Guests see, touch and spill drinks on this lid of a delivery robot, and may lean on it with 250 N; 2,000 a year. From the robot's axis at frame height (front −y, mm), M4 pillars meet it at (±176, −72, 85) and (±176, 42, 50). A screen 178 × 138, viewed area 163 × 124, lies under it, centred at (0, −86, 115) and sloping 9 degrees toward the rear; its bracket has 3.4 mm holes at (±40, −175, 113) and (±40, −3, 90). Speakers sit at (±146, −44), with ears ±29 in x, 77 up; seven microphones at (0, 72), six on radius 36. Membranes stuck under the speakers' holes, and the microphones' foam gasket, keep drinks out of the body. Its lower edge, radius 207.5, is 12 up at the axis and falls rearward at 16 degrees. A door rises behind a line through (0, 124), (±86, 93) and (±146, 142); goods pass below (±85, 39) and (±147, −3) in x and height. A soft switch strip, 4 wide and 5 high, is stuck under the lid's edge along the door's line, over the goods, and reverses the door if it lifts a finger against it.

Sloping faces, many small holes and a visible surface suit one moulding. PC-ABS is tougher than plain ABS against leaning and knocks, and a polished cavity gives the gloss without paint. The wall is about 3 mm.

A raised plateau follows the screen's 9 degree slope. The screen presses up from inside round an opening that is bevelled at 45 degrees, which leaves an upright edge of only 1.7 mm at the glass. A scoop on each side leads to the speakers' fields of 2.6 mm holes; microphone holes are 2 mm. There are only seven of these, all within the gasket: a hole with no seal behind it would let a spilt drink drip into the body.

The rear is cut to the door's line, rounded 10 mm into the dome and 6 mm down the sides, where hands pass. Its lip ends above the goods.

Four bosses hold melted-in M4 inserts, so the cap can come off often. The front two have holes 13 mm deep. The cap's inside lies higher above the rear two, where such holes would leave the plastic 6.5 mm thick, and sink marks in the gloss; theirs are 16 mm deep, which leaves 3.5 mm. Smaller cored bosses take thread-forming screws for the screen's bracket and the speakers. All open downward, toward the mould's core. Strength under the lean is to be tested.

The part in CadQuery (millimetres):

```python
"""Top cap. Here z = 0 is the floor, 834.56 mm (TOP_Z) below the frame height that the brief measures from."""

import math
import cadquery as cq

WALL = 3
DRAFT = 1
RIM_R, RIM_Y, RIM_Z, RIM_SLOPE, RIM_ROUND = 202, 3, 914, 16, 4
BRIM_R, BRIM_Y, BRIM_Z = 207.5, -1, 847
DOME_R, DOME_Z = 1100, 932
PLATEAU_Z, PLATEAU_SLOPE, PLATEAU_HALF, PLATEAU_CORNER = 939, 9, 103, 14
PLATEAU_BLEND = [(-2, 0.6), (1, -0.4), (4, -2.6), (7.5, -6.5), (13, -11.5), (21, -17.5), (26, -25)]  # growth, height
SCOOP_R, SCOOP_Y, SCOOP_SWEEP = 28, -98, 42
RIDGE_R, RIDGE_Z, RIDGE_SLOPE = 520, 956, 18  # the dome that the ridge beside each scoop follows
SCREEN, SCREEN_Y = (166, 128), -87
TONGUE_Y, NOTCH, NOTCH_R, JAMB = 124, (86, 93), 20, (146, 142)
NOTCH_ROUND, JAMB_ROUND = 10, 6
LIP = [(85, 874), (147, 832)]  # lower edge of the lip round the door: x, z
MIC_Y, MIC_R, MIC_D = 72, 36, 2
GRILLE_D, GRILLE_PITCH, GRILLE_AT, GRILLE_SIZE, GRILLE_TURN = 2.6, 6, (145, -46), (22, 56), -10
CAP_POSTS = [(176, -72, 85), (176, 42, 50)]  # x, y, length of the spacer
SPEAKER_AT, SPEAKER_EARS, SPEAKER_Z = (146, -44), 29, 912
SCREEN_T, SCREEN_BOSS_X, SCREEN_BOSS_Y, SCREEN_BEND_Y = 14, 40, (-175, -3), (-162, -17)
SHEET = 2.28
POST_L = 530
RISER_TOP = 300
POST_Z = RISER_TOP + SHEET
TOP_Z = POST_Z + POST_L + SHEET


def tan(angle):
    return math.tan(math.radians(angle))


def both(points):
    """The points, and their mirror images across x = 0."""
    return [(side * p[0], *p[1:]) for p in points for side in (1, -1)]


def sloped(z, angle, y=0):
    """A plane through (0, y, z) that falls toward the door side."""
    return cq.Plane(origin=(0, y, z), xDir=(1, 0, 0), normal=(0, tan(angle), 1))


def under(plane, depth=0):
    """All that lies more than `depth` below a plane."""
    return cq.Workplane(plane).workplane(offset=-depth - 1200).box(1200, 1200, 1200, centered=(True, True, False))


def boss(at, length, d=7.5):
    """A drafted boss that grows from its seat at `at` toward the wall."""
    return cq.Solid.makeCone(d / 2, d / 2 + length * tan(0.6), length, cq.Vector(at))


def pilot(at, depth, d=2.8):
    """The cored hole of a boss, for a thread-forming screw."""
    return cq.Solid.makeCone(d / 2, d / 2 - depth * tan(0.5), depth, cq.Vector(at))


BRIM = sloped(BRIM_Z, RIM_SLOPE)
PLATEAU = sloped(PLATEAU_Z, PLATEAU_SLOPE)
SCREEN_SEAT = cq.Plane(PLATEAU.toWorldCoords((0, SCREEN_Y, -WALL)), PLATEAU.xDir, PLATEAU.zDir)
SCREEN_FEET_Z = [PLATEAU_Z - (WALL + SCREEN_T) / math.cos(math.radians(PLATEAU_SLOPE)) - y * tan(PLATEAU_SLOPE) for y in SCREEN_BEND_Y]
SCREEN_SEATS = both([(SCREEN_BOSS_X, y, z) for y, z in zip(SCREEN_BOSS_Y, SCREEN_FEET_Z)])
CAP_SEATS = both([(x, y, TOP_Z + spacer) for x, y, spacer in CAP_POSTS])
SPEAKER_SEATS = both([(SPEAKER_AT[0] + k * SPEAKER_EARS, SPEAKER_AT[1], SPEAKER_Z) for k in (1, -1)])


def notch_outline(grow):
    """The door's room in the cap, from above: a tongue in the middle, and a jamb to each side."""
    far = (2 * JAMB[0] - NOTCH[0], 2 * JAMB[1] - NOTCH[1])
    outline = (
        cq.Workplane("XY", origin=(0, 0, 780))
        .moveTo(-NOTCH[0], NOTCH[1])
        .threePointArc((0, TONGUE_Y), NOTCH)
        .lineTo(*far)
        .lineTo(far[0], 260)
        .lineTo(-far[0], 260)
        .lineTo(-far[0], far[1])
        .close()
        .val()
    )
    corners = [v for v in outline.Vertices() if v.Y < NOTCH[1] + 1]
    return outline.fillet2D(NOTCH_R, corners).offset2D(grow, "intersection")[0]


def plateau_outline(grow, height):
    """The screen's plateau, with a scoop to each side for the speakers."""
    half, sweep = PLATEAU_HALF + grow, math.radians(SCOOP_SWEEP)
    corner, scoop = PLATEAU_CORNER + grow, SCOOP_R - grow
    end = (half + scoop * (1 + math.sin(sweep)), SCOOP_Y - scoop * math.cos(sweep))
    far = (end[0] + 90 * math.cos(sweep), end[1] + 90 * math.sin(sweep))
    return (
        cq.Workplane(PLATEAU)
        .workplane(offset=height)
        .moveTo(-half + corner, grow)
        .lineTo(half - corner, grow)
        .radiusArc((half, grow - corner), corner)
        .lineTo(half, SCOOP_Y)
        .radiusArc(end, -scoop)
        .lineTo(*far)
        .lineTo(far[0], -240)
        .lineTo(-far[0], -240)
        .lineTo(-far[0], far[1])
        .lineTo(-end[0], end[1])
        .radiusArc((-half, SCOOP_Y), -scoop)
        .lineTo(-half, grow - corner)
        .radiusArc((-half + corner, grow), corner)
        .close()
        .val()
    )


def rim_section(r, y, z):
    """A circle from above, in a plane that slopes as the rim does."""
    plane = cq.Plane(origin=(0, y, z - y * tan(RIM_SLOPE)), xDir=(0, 1, -tan(RIM_SLOPE)), normal=(0, tan(RIM_SLOPE), 1))
    return cq.Workplane(plane).ellipse(r / math.cos(math.radians(RIM_SLOPE)), r).val()


def cap_band(inset):
    rows = [rim_section(BRIM_R + (RIM_R - BRIM_R) * k - inset, BRIM_Y + (RIM_Y - BRIM_Y) * k, BRIM_Z + (RIM_Z - BRIM_Z) * k) for k in (-0.2, 1.8)]
    return cq.Workplane(obj=cq.Solid.makeLoft(rows, True))


def ball(r, top, slope, inset):
    """A sphere whose crown lies at the height `top` on the axis, and leans toward the door."""
    centre = cq.Vector(0, 0, top) - sloped(0, slope).zDir * r
    return cq.Workplane(cq.Plane(origin=centre, xDir=(0, 0, -1), normal=(1, 0, 0))).sphere(r - inset)


def crown(top, inset, run_out):
    """All under one of the cap's top surfaces; outside, its rim is rounded, and runs out just beyond the band."""
    solid = cap_band(-run_out).intersect(top)
    return solid if inset else solid.faces(">Z").edges().fillet(RIM_ROUND)


def notch_room(inset):
    face = cq.Face.makeFromWires(notch_outline(inset - 1.6))
    return cq.Workplane(obj=cq.Solid.extrudeLinear(face, cq.Vector(0, 0, 140), -DRAFT))


def notch_cutters(inset):
    """The door's room in the cap, rounded into the dome, and down each jamb into the band; the rounds run out just beyond those faces."""
    corner, run_out = cq.Workplane("XY", origin=(-170, 60, 785)).box(340, 160, 215, centered=False), 0.1
    dome = ball(DOME_R, DOME_Z, RIM_SLOPE, inset - run_out).intersect(corner).cut(notch_room(inset))
    rim = dome.faces("%SPHERE").edges(cq.selectors.BoxSelector((-JAMB[0], NOTCH[1], 700), (JAMB[0], 300, 1200)))
    band = cap_band(inset - run_out).intersect(corner).cut(notch_room(inset - run_out))
    jambs = band.edges().filter(lambda e: math.dist((abs(e.Center().x), e.Center().y), JAMB) < 8)
    return [corner.cut(rim.fillet(NOTCH_ROUND - inset)), corner.cut(jambs.fillet(JAMB_ROUND - inset))]


def cap_form(inset=0):
    """The cap as a solid: a tapering band, a dome, and the plateau blended into it."""
    rows = [plateau_outline(grow - inset * 0.6, height - inset * 0.8) for grow, height in PLATEAU_BLEND]
    form = (
        cq.Workplane(obj=cq.Solid.makeLoft(rows))
        .intersect(crown(ball(RIDGE_R, RIDGE_Z, RIDGE_SLOPE, inset), inset, 0.4))
        .intersect(crown(under(PLATEAU, inset), inset, 0.3))
        .union(crown(ball(DOME_R, DOME_Z, RIM_SLOPE, inset), inset, 0.2))
        .intersect(cap_band(inset))
    )
    for cutter in notch_cutters(inset):
        form = form.cut(cutter)
    return form


def lip_cutter():
    """The room under the lip, for the bin and its mouth."""
    points = [*LIP[::-1], *((-x, z) for x, z in LIP), (-LIP[1][0] - 3, 700), (LIP[1][0] + 3, 700)]
    return cq.Workplane("XZ", origin=(0, 86, 0)).polyline(points).close().extrude(-200)


def grille_holes():
    """A leaf-shaped field of holes that thins out toward the door."""
    spots = []
    c, s = math.cos(math.radians(GRILLE_TURN)), math.sin(math.radians(GRILLE_TURN))
    for row in range(-12, 13):
        for column in range(-5, 6):
            u, v = (column + row % 2 / 2) * GRILLE_PITCH, row * GRILLE_PITCH * math.sqrt(3) / 2
            width = GRILLE_SIZE[0] * (1 + 0.3 * v / GRILLE_SIZE[1])
            if (u / width) ** 2 + (v / GRILLE_SIZE[1]) ** 2 < 1 and (row < 4 or (column + 2 * row) % 3):
                spots.append((GRILLE_AT[0] + u * c - v * s, GRILLE_AT[1] + u * s + v * c))
    return [p for p in both(spots) if all(math.dist(p, q[:2]) > 7 for q in CAP_SEATS + SPEAKER_SEATS)]


def cap_room(inside, at):
    """How far the cap's inside lies above a point."""
    line = cq.Edge.makeLine(cq.Vector(at), cq.Vector(at[0], at[1], 1200))
    return max(v.Z for v in line.intersect(inside.val()).Vertices()) - at[2]


def insert_hole(at, depth):
    """For an M4 heat-set insert."""
    return cq.Solid.makeCylinder(2.5, depth, cq.Vector(at))


inside = cap_form(WALL)
cap = cap_form().cut(inside).cut(under(BRIM)).cut(lip_cutter())

# Bosses for spacers, screen bracket and speakers
bosses = [boss(at, 30, 9.5) for at in CAP_SEATS] + [boss(at, 40, 7) for at in SCREEN_SEATS + SPEAKER_SEATS]
cap = cap.union(cq.Workplane(obj=cq.Compound.makeCompound(bosses)).intersect(cap_form(1.5)))
# The rear holes are deeper, to keep the plastic above them thin
cap = cap.cut(cq.Compound.makeCompound([insert_hole(at, 16 if at[1] > 0 else 13) for at in CAP_SEATS]))
cap = cap.cut(cq.Compound.makeCompound([pilot(at, cap_room(inside, at) - 0.5, 2.4) for at in SCREEN_SEATS + SPEAKER_SEATS]))

# Screen opening, with its bevel
opening = (
    cq.Workplane("XY", origin=(0, SCREEN_SEAT.origin.y, 900))
    .rect(SCREEN[0] - 3, SCREEN[1] - 4)
    .extrude(80)
    .edges("|Z")
    .fillet(1.5)
)
bevel = (
    cq.Workplane(SCREEN_SEAT)
    .workplane(offset=WALL - 1.3)
    .sketch()
    .rect(SCREEN[0] - 2, SCREEN[1] - 1)
    .vertices()
    .fillet(2)
    .finalize()
    .extrude(3, taper=-45)
)
cap = cap.cut(opening).cut(bevel)

# Speaker and microphone holes
grille = cq.Workplane("XY", origin=(0, 0, 885)).pushPoints(grille_holes()).circle(GRILLE_D / 2).extrude(90)
mics = (
    cq.Workplane("XY", origin=(0, MIC_Y, 885))
    .circle(MIC_D / 2)
    .polarArray(MIC_R, 90, 360, 6)
    .circle(MIC_D / 2)
    .extrude(90)
)
result = cap.cut(grille).cut(mics)
```
